The robot's lifting mast needs a central column, 462 long, between the carriage plate below and the cap plate above. Sizes are from the mast's axis, angles from the front.

Three UV-C tubes, 26 across, stand round it at radius 46, at 0, 120 and 240°. They go in from outside by hand. A round lamp holder, 30 across and 11.8 high, takes each end of a tube; it stands on the end plate at the same radius. Between them, at 60, 180 and 300°, hollow ribs fill the mast out to a diameter of 164; each needs a flat to lie on, about 56 wide and 58 from the axis. Both end plates have M4 clearance holes at radius 52 at those three angles. Six lamp wires, a cable and two hoses climb the middle, through holes of 36 in the plates.

The head sits on top, and somebody may push it with 200 N, 680 above the foot. Light that falls on the column should go back into the room. 300 a year.

A constant section with troughs, a hollow middle and screw ports is a job for extrusion: 6063-T6, sawn to 462, tapped at both ends and polished to reflect the UV.

Each trough has a floor 28 wide, 30 from the axis, and sides that open at about 45°. The tube's back stays 3 mm off the floor and its flanks 8 mm off the sides, which throw its light outward. The lamp holders are wider: they clear the floor by 1 mm and the sides by 6.

Between the troughs lie the three flats for the ribs. Behind each, at radius 52, a port is joined to the wall and tapped M4, 14 deep. The middle leaves a clear circle of 56, more than the 36 of the end plates.

The wall is 1.8. The push gives 200 × 0.68 = 136 N m at the foot. With a section modulus of about 18,000 mm³ that is some 8 N/mm². If the three screws took it alone, the worst would carry 2 × 136/(3 × 0.052) = 1.7 kN, which an M4 holds.

CAD program (build123d, mm):

```python
"""Mast core."""

import math
from build123d import *

HANGING = (Align.CENTER, Align.CENTER, Align.MAX)
FAR = 600  # longer than any cut has to reach
FLAP_BEARINGS = (60, 180, 300)
AIR_BEARINGS = (120, 240)
NECK_TOP = 1481


def sin(a): return math.sin(math.radians(a))


def cos(a): return math.cos(math.radians(a))


def polar(r, bearing): return (r * sin(bearing), -r * cos(bearing))


def round_about(points, bearings): return [(x * cos(b) - y * sin(b), x * sin(b) + y * cos(b)) for b in bearings for x, y in points]


TUBE_L = 437.4
TUBE_PLAY = 1  # between a tube and its upper holder
HOLDER_H = 11.8
HOLDER_SPAN = round(TUBE_L + TUBE_PLAY + 2 * HOLDER_H)  # between the faces that carry a tube's two holders
FOOT_Z = NECK_TOP - HOLDER_SPAN
MAST_L = NECK_TOP - FOOT_Z
MAST_BEARINGS, RIB_BEARINGS = (0, *AIR_BEARINGS), FLAP_BEARINGS
TROUGH = [(14, -30), (36, -53)]
CORE_WALL = 1.8
CORE_PORT_R, RIB_PORT_R = 52, 63
CORE_PORTS, RIB_PORTS = ([polar(r, b) for b in RIB_BEARINGS] for r in (CORE_PORT_R, RIB_PORT_R))


def outline(corners, inset=0):
    """A face through corners (x, y) or (x, y, rounding), made smaller all round by inset."""
    if sum(a[0] * b[1] - b[0] * a[1] for a, b in zip(corners, [*corners[1:], corners[0]])) < 0:
        corners = corners[::-1]
    with BuildSketch() as face:
        Polygon(*[c[:2] for c in corners], align=None)
        for x, y, r in (c for c in corners if len(c) > 2):
            fillet(face.vertices().sort_by_distance((x, y, 0))[0], r)
        if inset:
            offset(amount=-inset, kind=Kind.INTERSECTION)
    return face.sketch


def bore(places, d, depth=None):
    """Holes of diameter d at places: right through, or depth deep from each place along its -z."""
    with Locations(*places):
        Cylinder(d / 2, depth or 2 * FAR, align=HANGING if depth else Align.CENTER, mode=Mode.SUBTRACT)


def holes(points, d):
    """Round holes in the sketch that is being drawn."""
    with Locations(*points):
        Circle(d / 2, mode=Mode.SUBTRACT)


OVER = Rot(0, 180, 0)  # turns a piece on its head


def trough_corners():
    return round_about([(-x, y) for x, y in TROUGH[::-1]] + TROUGH, MAST_BEARINGS)


def core_section():
    with BuildSketch() as section:
        add(outline(trough_corners()))
        add(outline(trough_corners(), CORE_WALL), mode=Mode.SUBTRACT)
        with Locations(*CORE_PORTS):
            Circle(4.3)
        holes(CORE_PORTS, 3.3)
    return section.sketch


section = core_section()
length = MAST_L
ports = CORE_PORTS
d = 4

with BuildPart() as bar:
    extrude(section, amount=length)
    bore([at for p in ports for at in (Pos(*p, length), Pos(*p, 0) * OVER)], d, 14)

result = bar.part
```
